A 160 kg cabinet hangs on a wall rail. Two brackets, 610 mm apart, fix its lower edge to screws already standing in the wall framing. For transport they must turn out of sight behind the cabinet.

Positions are measured down from the bracket's pivot and out from the cabinet's back.

- Pivot: an 8 mm rivet in the back. Its head is 14 mm across and 4.8 high, and lies on the bracket.
- The wall is 8 mm from the back.
- The cabinet's lower edge is 60 mm below the pivot, and its cover ends at 64.
- Wall screws: 6 mm shank, head or washer over 12 mm. A driver must reach them from the front, below the cover.
- The cabinet is lowered onto the screws, and may be 8 mm off sideways.
- Load: the rail is 1,150 mm above the screws and the cabinet's centre about 235 mm from the wall. Each bracket is pressed to the wall with 1,570 × 235 / 1,150 / 2 = 160 N.
- Outdoors. 2,400 a year.

The bracket has to lie on the cabinet at its pivot and on the wall at its screw, all within 8 mm. It is therefore a strap with a joggle, laser-cut from DC01, bent twice and zinc-plated.

At the pivot the 3 mm strap and the 4.8 mm rivet head add up to 7.8 mm. A 4 mm strap would push the head into the wall. Between 17 and 32 mm from the pivot the strap steps out, and its outer face then lies 8 mm from the back, on the wall.

The push of 160 N acts over at most 32 mm: 160 × 32 / 57 = 90 MPa in a strap 38 mm wide, which mild steel bears.

The end is an open fork, so the cabinet can be lowered onto its screws. The slot is 10 mm wide and flares to 22 at the mouth, which catches a 6 mm screw up to 8 mm off line. Its root is centred 85 mm from the pivot. That puts the screw 21 mm below the cover, where a driver reaches it.

The part in CadQuery (millimetres):

```python
"""Bottom bracket."""

import math
import cadquery as cq

STANDOFF = 8
BRACKET_W = 38
BRACKET_T = 3
BRACKET_IN = 60
BRACKET_HOLE = 8.2
BRACKET_JOGGLE = (17, 32)
BOTTOM_REACH, FORK_AT, FORK_W, FORK_MOUTH, FORK_LEAD = BRACKET_IN + 45, BRACKET_IN + 25, 10, 22, 9


def wall_bracket(reach):
    """A joggled strap on a rivet, which swings out from behind the cabinet."""
    start, end = BRACKET_JOGGLE
    rise = STANDOFF - BRACKET_T
    shift = BRACKET_T / 2 * math.tan(math.atan2(rise, end - start) / 2)
    lower = [(start + shift, 0), (end + shift, rise)]
    upper = [(end - shift, STANDOFF), (start - shift, BRACKET_T)]
    section = [(-BRACKET_W / 2, 0), *lower, (reach, rise), (reach, STANDOFF), *upper, (-BRACKET_W / 2, BRACKET_T)]
    strap = cq.Workplane("YZ").polyline(section).close().extrude(BRACKET_W / 2, both=True)
    strap = strap.edges("|Z").fillet(5)

    # the inner bend radius is one thickness
    bends = [
        (lower[0], 2 * BRACKET_T),
        (upper[1], BRACKET_T),
        (lower[1], BRACKET_T),
        (upper[0], 2 * BRACKET_T),
    ]
    for (y, z), radius in bends:
        strap = strap.edges(cq.selectors.NearestToPointSelector((0, y, z))).fillet(radius)

    return (
        strap.copyWorkplane(cq.Workplane("XY"))
        .pushPoints([(0, 0)])
        .circle(BRACKET_HOLE / 2)
        .cutBlind(STANDOFF)
    )


def make_bottom_bracket():
    """With a fork"""
    prong = [(FORK_W / 2, FORK_AT), (FORK_W / 2, BOTTOM_REACH - FORK_LEAD), (FORK_MOUTH / 2, BOTTOM_REACH)]
    fork = (
        cq.Workplane("XY")
        .polyline(prong + [(-x, y) for x, y in prong[::-1]])
        .close()
        .extrude(STANDOFF)
        .union(cq.Workplane("XY").center(0, FORK_AT).circle(FORK_W / 2).extrude(STANDOFF))
    )
    return wall_bracket(BOTTOM_REACH).cut(fork)


result = make_bottom_bracket()
```
